- Upright pivot of a robot mower's castor. It swivels without end, and when the mower is lifted it drops 10 mm, which a sensor reads.
- Datum: the stem's axis; z from the lawn, mower standing.
- Castor fork: nylon, bore 9.9 mm, z 84 to 102, fixed to the stem for good.
- Two plain bushes, bore 10.04 mm: z 104 to 113 and z 122 to 131, each with an 18 mm flange at its outer end.
- Sensor magnet, 6 × 3 mm, carried on top with its face at z 146.
- A dust cap leaves 18.6 mm across, up to z 147.
- Load: at worst the mower's whole 131 N, at a wheel 24 mm off the axis.
- Needed: 100,000 a year. Wet grass and soil.

The stem needs several close diameters on one axis and mustn't rust in its bushes. It is turned from 303 stainless, which cuts freely.

The journal is 9.94 mm, so it has 0.1 mm of play to turn and fall in. The offset wheel bends it with 131 N × 24 mm = 3.1 N m, which gives 33 MPa. The bushes see about 175 N each, or 2 MPa.

A collar of 12.5 mm between fork and lower bush passes the mower's weight into the bush's flange. The lower end, knurled to 10 mm across, is pressed into the fork's 9.9 mm bore up to that collar. A groove at z 141, 8 mm at its root, takes a clip 10 mm above the upper flange, and that distance is the drop. The top is bored 6.1 mm wide and 3 mm deep, so the magnet sits flush.

The model, in build123d:

```python
"""Castor stem. Its top is bored for the lift magnet."""

import math
from build123d import *

MAGNET_SEAT = 6.1
CUT = Mode.SUBTRACT
FORK_Z = 88
FORK_T = 4
FORK_TOP = 102
STEM_D = 10
STEM_DROP = 10
STEM_SEATS = (105, 130)
STEM_FLANGE_T = 1


def tan(angle):
    return math.tan(math.radians(angle))


def outline(corners, grow=0):
    """A face through corners (x, y) or (x, y, radius), counter-clockwise; grow moves all its edges outward."""
    edges, ends = [], []
    for k, (x, y, *r) in enumerate(corners):
        p = Vector(x, y)
        a, b = (p - Vector(*corners[k - 1][:2])).normalized(), (Vector(*corners[(k + 1) % len(corners)][:2]) - p).normalized()
        turn = math.atan2(a.cross(b).Z, a.dot(b))
        p += Vector(a.Y + b.Y, -a.X - b.X) * (grow / (1 + a.dot(b)))
        radius = max(r[0] + math.copysign(1, turn) * grow, 0.5) if r and r[0] else 0
        reach = radius * math.tan(abs(turn) / 2)
        ends.append((p - a * reach, p + b * reach))
        edges.append(Edge.make_tangent_arc(ends[-1][0], a, ends[-1][1]) if radius else None)
    lines = [Edge.make_line(ends[k - 1][1], ends[k][0]) if (ends[k - 1][1] - ends[k][0]).length > 1e-6 else None for k in range(len(ends))]
    face = Face(Wire([e for pair in zip(lines, edges) for e in pair if e]))
    return face if face.normal_at().Z > 0 else -face


def lathe(points):
    """Half the section of a round piece, from (radius, z) points."""
    return Plane.XZ * outline(points)


COLLAR_Z, CLIP_Z = STEM_SEATS[0] - STEM_FLANGE_T, STEM_SEATS[1] + STEM_FLANGE_T + STEM_DROP
CLIP_T, STEM_TOP, STEM_COLLAR_D, JOURNAL_D = 1, CLIP_Z + 5, 12.5, STEM_D - 0.06


def stem_line():
    """From the lower end, which is pressed into the fork, past the clip's groove to the top. The lower end's knurl is not drawn."""
    r, journal, low = STEM_D / 2, JOURNAL_D / 2, FORK_Z - FORK_T + 0.5
    return [(r - 0.6, low), (r, low + 0.6), (r, FORK_TOP), (STEM_COLLAR_D / 2, FORK_TOP), (STEM_COLLAR_D / 2, COLLAR_Z), (journal, COLLAR_Z),
            (journal, CLIP_Z), (4, CLIP_Z), (4, CLIP_Z + CLIP_T + 0.05), (journal, CLIP_Z + CLIP_T + 0.05), (journal, STEM_TOP - 0.6), (journal - 0.6, STEM_TOP)]


line = stem_line()
with BuildPart() as part:
    revolve(lathe([(0, line[0][1]), *line, (0, STEM_TOP)]), Axis.Z)
    revolve(lathe([(0, STEM_TOP), (0, STEM_TOP - 3 - MAGNET_SEAT / 2 / tan(70)), (MAGNET_SEAT / 2, STEM_TOP - 3), (MAGNET_SEAT / 2, STEM_TOP)]), Axis.Z, mode=CUT)

result = part.part
```
